The controller of a mobile cargo robot is built on the bench, then lowered through a hatch as one unit. You design its lower half. A separate lid covers it from above and shares its fixing screws.

All positions from the unit's centre, x across and y along:

- Shelf below: M4 threads at x ±55, y ±111.
- Computer, 100 × 72 mm, 15 W: M3 holes at x ±45, y −90 and −28.
- Power board, 132 × 114 mm: M3 holes at x ±44, y −11 and 91.
- Undersides of both boards 8 mm above the shelf; their solder joints must stay clear of metal.

Walls stand at x ±78, and other parts begin at y ±120. The hatch above is open over x ±75 and y −120 to 244. A fan on the computer blows air down into the case, which has to get out at the sides. Plugs are reached from above, so the sides must stay low. Dry and indoors, with vibration from the wheels. We build 500 a year.

Two boards on a flat base with low sides is a folded sheet, so the tray is 1.5 mm aluminium 5052, laser cut and bent. It is light to lower through the hatch and spreads heat into the shelf.

The power board sets the width: 132 mm inside 141 mm, with 144 mm outside. That leaves 3 mm a side in the hatch, and 6 mm to each wall, which is enough for the air but too narrow for a finger. The sides are only 22 mm high, so hands reach the plugs over them.

Fifteen upright slots a side, 5 × 8 mm, let the fan's air out just above the boards' level.

The eight board screws go into M3 standoffs clinched into the base. They hold the boards 6.5 mm above the metal, and no nut is needed underneath, where the shelf is.

At each end the base runs on as a flat foot, to 118 mm from the centre. Its 6 mm holes for M4 screws take up the welded shelf's tolerance.

CAD program (build123d, mm):

```python
"""Controller tray."""

from build123d import *

UP = (0, 0, 1)
LEFT = (1, 0, 0)
BACK = (0, 1, 0)
CLINCH_HOLE = {3: 4.2, 4: 5.4, 5: 6.4, 6: 8.7}


def at(x, y, z, way=UP, across=None):
    """A place whose z points along way, out of the face that a fastener bears on."""
    return Location(Plane((x, y, z), x_dir=across, z_dir=way))


def grid(xs, ys, z=0):
    return [Pos(x, y, z) for x in xs for y in ys]


def pair(half):
    return -half, half


def lifted(places, height):
    return [place * Pos(0, 0, height) for place in places]


def on(frames, places):
    return [frame * place for frame in frames for place in places]


SKIN_HOLE = 6  # for flanged M4 screws, with room for the welded frame's tolerance
SHELL_T = 1.5
CORE_HALF_W = 72
CORE_HALF_L = 102
CORE_H = 24
CORE_FOOT = 16
STANDOFF_H = 8
CORE_HOLES = grid(pair(55), pair(CORE_HALF_L + 9))
COMPUTER_AT = Pos(0, -59, STANDOFF_H)
COMPUTER_HOLES = grid(pair(45), pair(31))
POWER_AT = Pos(0, 40, STANDOFF_H)
POWER_HOLES = grid(pair(44), pair(51))


def outline(points, plane=Plane.XY):
    """A closed sketch through (u, v) points; a third number rounds that corner, a negative one chamfers it."""
    with BuildSketch(plane) as sketch:
        Polygon(*[p[:2] for p in points], align=None)
        for u, v, size in (p for p in points if len(p) == 3):
            corner = sketch.vertices().sort_by_distance((u, v, 0))[0]
            fillet(corner, size) if size > 0 else chamfer(corner, -size)
    return sketch.sketch


def inset(points, by):
    """An open line moved to its left."""
    spots = [Vector(p[0], p[1]) for p in points]
    normals = [Vector(0, 0, 1).cross((b - a).normalized()) for a, b in zip(spots, spots[1:])]
    moved = [p + (m + n) * (by / (1 + m.dot(n))) for p, m, n in zip(spots, normals[:1] + normals, normals + normals[-1:])]
    return [(p.X, p.Y) for p in moved]


def bent(points, thickness, plane=Plane.XY):
    """The section of bent sheet that lies left of a line; each inner point carries its bend's inside radius."""
    other = inset(points, thickness)
    near, far = [points[0]], [other[0]]
    for a, b, c, twin in zip(points, points[1:], points[2:], other[1:]):
        turns_left = (b[0] - a[0]) * (c[1] - b[1]) > (b[1] - a[1]) * (c[0] - b[0])
        near.append((*b[:2], b[2] + thickness * turns_left))
        far.append((*twin, b[2] + thickness * (not turns_left)))
    return outline(near + [points[-1], other[-1]] + far[::-1], plane)


def oblong(length, width, radius=0, place=Pos()):
    """A rectangle about a place, with round corners, or round ends if the radius is half its width."""
    with BuildSketch(Plane(place)) as sketch:
        if 2 * radius == min(length, width):
            SlotOverall(max(length, width), 2 * radius, rotation=90 * (width > length))
        elif radius:
            RectangleRounded(length, width, radius)
        else:
            Rectangle(length, width)
    return sketch.sketch


def discs(places, d):
    with BuildSketch(*[Plane(place) for place in places]) as sketch:
        Circle(d / 2)
    return sketch.sketch


def holes(places, d, depth, above=0.5):
    extrude(discs(lifted(places, above), d), -depth - above, mode=Mode.SUBTRACT)


def window(sketch, depth):
    extrude(sketch, depth, both=True, mode=Mode.SUBTRACT)


with BuildPart() as tray:
    extrude(bent([(-CORE_HALF_W, CORE_H - 2), (-CORE_HALF_W, 0, 2), (CORE_HALF_W, 0, 2), (CORE_HALF_W, CORE_H - 2)], SHELL_T, Plane.XZ), CORE_HALF_L - 4, both=True)
    extrude(oblong(2 * CORE_HALF_W - 10, 2 * (CORE_HALF_L + CORE_FOOT), 3), SHELL_T)
    holes(lifted(CORE_HOLES, SHELL_T), SKIN_HOLE, 2)
    holes(on([COMPUTER_AT], COMPUTER_HOLES) + on([POWER_AT], POWER_HOLES), CLINCH_HOLE[3], STANDOFF_H + 1)
    for y in range(-84, 85, 12):
        window(oblong(5, 8, 2.5, at(0, y, 14, LEFT, BACK)), CORE_HALF_W + 1)

result = tray.part
```
